This box holds the refrigeration stages of a bench thermal shock tester in poured foam. One long side stays open for pipework; a lid closes it later. Datum: lower front outside corner at the open side; x rearward, y inward, z up.

- Three exchangers, 0.95 kg each: M6 screws through the back at x 125, 245, 365; z 98.5 and 218.5, into 30 mm spacers.
- Front wall: 41.8 mm hose fitting at y 83, z 72.5; M6 anchor screws 35 mm above and below it; 22 mm grommet at y 33, z 72.5.
- Rear wall, y 28: 10 mm pipe at z 244.5, 6 mm pipe at z 189.5, both fitted from the open side.
- Top: 12 mm valve stem at x 50, y 83.
- Base: M4 at x 25 and 400, y 20 and 111.
- Lid: M4, 10 mm from the open edge: top, x 25, 212.5 and 400; front wall, z 117.5 and 262.5; rear wall, z 117.5 and 217.5.

Room: 435 × 144 × 300 mm. Inside reaches -110 °C; outside is room air. Yearly: 120.

Pipework must go in from one side and foam must then fill everything, so the box is a five-walled tub, 425 × 136 × 294.5 mm. It is laser cut from one 1.2 mm galvanised blank and needs only four bends. Zinc protects it if damp room air condenses on it.

- **Load:** the exchangers weigh 3 × 0.95 × 9.81 = 28 N, about 5 N for each of six screws, so thin sheet carries them.
- **Corners:** the side walls stop 2.7 mm short of the outer faces of floor and top, which clears the 2.4 mm outside bend radius. These seams are taped before foaming.
- **Pipe notches:** two notches, 14 and 10 mm wide, run in from the open edge. Closed holes would not let the bent pipes enter sideways. What the pipes leave open is taped before foaming too.
- **Foam:** three 25 mm holes in the top, one above the pipework in front of each exchanger, let it be poured and rise freely.
- **Threads:** 1.2 mm sheet is too thin for M4 threads, so base and lid screws get 5.4 mm holes for clinch nuts.

The model, in build123d:

```python
"""Cold box, drawn where it stands in the cabinet: the brief's datum corner lies at (55, 72, 17.5)."""

from build123d import *

X, Y, Z = Vector(1, 0, 0), Vector(0, 1, 0), Vector(0, 0, 1)  # rearward, to the operator's left, up
BOTH = (-1, 1)
CLEAR = {3: 3.4, 4: 4.5, 5: 5.5, 6: 6.6}
CLINCH = {4: (5.4, 7.9), 5: (6.4, 8.7)}  # shank and body of a clinch nut


def four(x, y):
    return [(i * x, j * y) for i in BOTH for j in BOTH]


def at(point, axis=Z, x_dir=None):
    return Plane(point, x_dir=x_dir, z_dir=axis).location


PANEL_T = 4
DEPTH = 590
HEIGHT = 330
FOOT_H = 15
BASE_T, THICK, THIN = 2.5, 2, 1.2  # steel sheet
FLOOR = FOOT_H + BASE_T
MID = FOOT_H + HEIGHT / 2
BACK = DEPTH - THICK
COVER_L = BACK - 0.4  # the cabinet's cover drops freely between its front and rear panels
FRONT_SCREWS = [(-PANEL_T, y, MID + z) for y, z in four(200, HEIGHT / 2 - 18)]
PANEL_STUDS = [(-PANEL_T, y, 31) for y in (-150, 150)]
HOSE_Y = 155
HOSE_Z = 90
BARB_D = 41.8
LIQUID = (6, 4.4)
SUCTION = (10, 8)
BOX_X = (55, 480)
BOX_Y = (72, 208)
BOX_TOP = 312
PLATES = (76, 206, 30)
PORT_RISE = 172
STUB = 15
SPACER = 30
PORT_Y = BOX_Y[1] - THIN - SPACER - PLATES[2] - STUB
PIPE_Y, PORT_TOP = PORT_Y - 32, HOSE_Z + PORT_RISE
STAGE = 120
EXCHANGERS = [420 - i * STAGE for i in range(3)]  # warm to cold; high pressure falls in the front ports, the return rises in the rear ones
ANCHOR_PITCH = 70
POUR_HOLE = 25
SOLENOID_AT = Vector(105, HOSE_Y, 235)
STEM_D = 12
BOX_GROMMET = Vector(BOX_X[0], 105, HOSE_Z)
FIN_T = 0.2
FIN_PITCH = 2.5
FINS = 80
PACK_L = (FINS - 1) * FIN_PITCH + FIN_T
PACK_Y = -34
PACK_Z = 217
DUCT_L = 66
FAN_X = BACK - DUCT_L - THIN
WALL_X = 205
RAIL_Y = 62
RAIL_L = 250
RAIL_Z = (248, 100)
GROMMET_D = 22
BOLTED = {
    "box": ([(x, y, FOOT_H) for x in (BOX_X[0] + 25, BOX_X[1] - 25) for y in (BOX_Y[0] + 20, BOX_Y[1] - 25)], -Z, BASE_T + THIN),
    "wall": ([(WALL_X + 14, y, FOOT_H) for y in (-190, -125, -25)], -Z, BASE_T + THICK),
    "rails": ([(WALL_X - 1, y, z) for z in RAIL_Z for y in (RAIL_Y - 25, RAIL_Y - RAIL_L + 25)], -X, 1 + THICK),
    "lid": ([(x, BOX_Y[0] + 10, BOX_TOP + THIN) for x in (BOX_X[0] + 25, sum(BOX_X) / 2, BOX_X[1] - 25)], Z, 2 * THIN),
    **{key: ([(x + s * (THIN + 0.1), BOX_Y[0] + 10, z) for z in (135, upper)], X * s, 2 * THIN + 0.1) for key, x, s, upper in zip(("lid front", "lid rear"), BOX_X, BOTH, (280, 235))},
    "shroud": ([(FAN_X, PACK_Y + y, PACK_Z + z) for y, z in four(PACK_L / 2 + 12, 105)], -X, 2 * THIN),
    "duct": ([(DEPTH, PACK_Y + y, PACK_Z + z) for y, z in four(PACK_L / 2 + 12, 105)], X, THICK + THIN),
    "rear": ([(DEPTH, y, z) for _, y, z in PANEL_STUDS], X, BASE_T + THICK),
    "cover": ([(DEPTH, y, z) for _, y, z in FRONT_SCREWS], X, DEPTH - COVER_L + THIN),
}
SPACERS = [(x, BOX_Y[1], HOSE_Z + PORT_RISE / 2 + s * 60) for x in EXCHANGERS for s in BOTH]
ANCHORS = [Vector(BOX_X[0], HOSE_Y, HOSE_Z + s * ANCHOR_PITCH / 2) for s in BOTH]


def pierce(points, axis, d, reach=6):
    with Locations(*[at(p, axis) for p in points]):
        Cylinder(d / 2, 2 * reach, mode=Mode.SUBTRACT)


def fold(plane, t, corners, start, end):
    """Sheet bent at a radius of t; the corners lie on its outside and run counterclockwise."""
    with BuildSketch(plane.offset(start)) as section:
        with BuildLine():
            Polyline(corners)
            offset(amount=t, side=Side.LEFT)
        make_face()
        for corner in corners[1:-1]:
            fillet(section.vertices().sort_by_distance(corner)[1], t)
            fillet(section.vertices().sort_by_distance(corner)[0], 2 * t)
    extrude(section.sketch, amount=end - start, dir=plane.z_dir)


FEED_Z = PORT_TOP - 55

(front, rear), (mouth, back) = BOX_X, BOX_Y
edge = 2 * THIN + 0.3
with BuildPart() as box:
    fold(Plane.XY, THIN, [(rear, mouth), (rear, back), (front, back), (front, mouth)], FLOOR + edge, BOX_TOP - edge)
    fold(Plane.YZ, THIN, [(mouth, FLOOR), (back, FLOOR), (back, BOX_TOP), (mouth, BOX_TOP)], front + edge, rear - edge)
    pierce(BOLTED["box"][0] + BOLTED["lid"][0], Z, CLINCH[4][0])
    pierce(SPACERS, Y, CLEAR[6])
    pierce(ANCHORS, X, CLEAR[6])
    pierce(BOLTED["lid front"][0] + BOLTED["lid rear"][0], X, CLINCH[4][0])
    pierce([(x, PIPE_Y + 15, BOX_TOP) for x in EXCHANGERS], Z, POUR_HOLE)  # the foam rises freely to these
    pierce([(SOLENOID_AT.X, HOSE_Y, BOX_TOP)], Z, STEM_D + 0.4)
    pierce([(front, HOSE_Y, HOSE_Z)], X, BARB_D + 0.2)
    pierce([BOX_GROMMET], X, GROMMET_D)
    with BuildSketch(Plane.YZ.offset(rear)):  # notches for the suction and feed pipes
        for z, size in ((PORT_TOP, SUCTION), (FEED_Z, LIQUID)):
            SlotCenterPoint((mouth, z), (PIPE_Y, z), size[0] + 4)
    extrude(amount=-THIN, mode=Mode.SUBTRACT)

result = box.part
```
